Please design the plate that carries a crank's circular motion down through a toy's hollow waist without tilting.

Datum: midway between two crank axles, 21.9 mm apart and level. Each has an eccentric 7.8 mm across and 3 mm long, thrown 2 mm, in step. A pinion 6.2 mm across crosses the plate's plane 6.0 mm above the datum, and a 2 mm shaft 6.5 mm below it. The waist is a 28 mm bore whose axis lies 3.05 mm inward of the plate's mid-plane.

The output is 35.7 mm below: a socket 5.3 mm round with flats 4.3 mm apart and a 2 mm floor, through which a 2.3 × 8 mm screw comes up. About 8 N pulls down there, on the waist axis. Two fixed ledges, 12.6 to 16.2 mm below the datum and from 6.6 mm out on each side at the bottom, 9.2 mm at the top, can support the plate's outer face. 100,000 a year, greased.

Two eyes on two equal eccentrics make the plate circle without turning. They slide all the time, so the piece is moulded in acetal.

One eye is round, 8.0 mm. The other is a slot of 8.4 × 8.0 mm, so a small error in the axle spacing can't jam the cranks. The plate is 2.5 mm thick, inside the eccentrics' 3 mm.

What crosses it has room for the throw: the pinion in an open notch in the top edge, cut on an 11.2 mm circle, and the shaft in a 6.8 mm hole.

The load hangs 3.05 mm off the plate's plane, which makes 8 × 3.05 = 24 N mm and swings the lower end outward. A skirt 21.2 mm wide, reaching 16 mm down, leans on the two ledges and takes this. With the throw it still clears the waist bore.

The stem is 5.2 mm round with flats 4.2 mm apart. Its 7 mm pilot takes the 6 mm of screw that passes the socket's floor.

CAD program (FreeCAD, mm):

```python
"""Long follower."""

import math
import FreeCAD as App
import Part
from FreeCAD import Vector

PIN_DRAFT = 0.55
PILOT = 1.9
PIN_D = 2
KNEE_MID = 53.75  # height above the ground from which DROPS counts
THROW = 2  # eccentricity of the cranks
DROPS = {"upper": 0, "lower": -12.3}  # from KNEE_MID to the middle of the socket's floor at mid stroke; this plate is the "lower" one
DISC_T = 2
STEM_D = 5.2
STEM_FLATS = 4.2
MODULE = 0.5
PINION_TEETH = 10
WHEEL_TEETH = 40
CENTRES = MODULE * (PINION_TEETH + WHEEL_TEETH) / 2  # the play of the bores gives the backlash
CRANK_A = 17 * 180 / (PINION_TEETH + WHEEL_TEETH)
CLUTCH_AT = (0, 71.7)  # axles as (y, z)
SECOND_AT = (0, CLUTCH_AT[1] + CENTRES)
CRANK_Y, CRANK_Z = CENTRES * math.sin(math.radians(CRANK_A)), SECOND_AT[1] - CENTRES * math.cos(math.radians(CRANK_A))
ECCENTRIC_D = 7.8
ECCENTRIC_PLAY = 0.2
FOLLOWER_T = 2.5
FOLLOWER_EYE = 5.9
SKIRT_W = 21.2
SKIRT_Z = -16


def tan(degrees):
    return math.tan(math.radians(degrees))


def disc(r, y, z):
    """A round through the thickness of the plate."""
    return Part.makeCylinder(r, FOLLOWER_T, Vector(-FOLLOWER_T / 2, y, z), Vector(1, 0, 0))


def slot(length, width, y):
    """A slot along y through the thickness of the plate, length overall."""
    x, r, half = -FOLLOWER_T / 2, width / 2, (length - width) / 2
    a, b = Vector(x, y - half, -r), Vector(x, y + half, -r)
    c, d = Vector(x, y + half, r), Vector(x, y - half, r)
    wire = Part.Wire([
        Part.LineSegment(a, b).toShape(),
        Part.Arc(b, Vector(x, y + length / 2, 0), c).toShape(),
        Part.LineSegment(c, d).toShape(),
        Part.Arc(d, Vector(x, y - length / 2, 0), a).toShape(),
    ])
    return Part.Face(wire).extrude(Vector(FOLLOWER_T, 0, 0))


def pilot(w0, w1):
    """The hole for a thread-forming screw, with its mouth at w0."""
    h = w1 - w0
    return Part.makeCone(PILOT / 2, PILOT / 2 - h * tan(PIN_DRAFT), h, Vector(0, 0, w0))


def stem(w0, w1):
    """The followers' stem: round with two flats."""
    bottom, h = min(w0, w1), abs(w1 - w0)
    flats = Part.makeBox(STEM_FLATS, 10, h, Vector(-STEM_FLATS / 2, -5, bottom))
    return Part.makeCylinder(STEM_D / 2, h, Vector(0, 0, bottom)).common(flats)


def stem_end(level):
    return KNEE_MID + DROPS[level] + DISC_T / 2 - CRANK_Z


def follower(level):
    """A plate that hangs on two eccentrics and circles without tilting; the origin lies midway between its eyes."""
    end = stem_end(level)
    flank = [(SKIRT_W / 2, SKIRT_Z), (SKIRT_W / 2, -7.5), (CRANK_Y + 2, -5), (CRANK_Y, 2)]
    points = [Vector(-FOLLOWER_T / 2, y, z) for y, z in [(-y, z) for y, z in flank[::-1]] + flank]
    plate = Part.Face(Part.makePolygon(points + points[:1])).extrude(Vector(FOLLOWER_T, 0, 0))
    plate = plate.multiFuse([disc(FOLLOWER_EYE, -CRANK_Y, 0), disc(FOLLOWER_EYE, CRANK_Y, 0)]).removeSplitter()
    for hole in (
        disc(3.6 + THROW, 0, SECOND_AT[1] - CRANK_Z),
        disc(PIN_D / 2 + THROW + 0.4, 0, CLUTCH_AT[1] - CRANK_Z),
        disc((ECCENTRIC_D + ECCENTRIC_PLAY) / 2, -CRANK_Y, 0),
        slot(ECCENTRIC_D + 0.6, ECCENTRIC_D + ECCENTRIC_PLAY, CRANK_Y),
    ):
        plate = plate.cut(hole)
    plate = plate.fuse(stem(-13.5, end)).removeSplitter()
    return plate.cut(pilot(end, end + 7))


result = follower("lower")
Part.show(result)
```
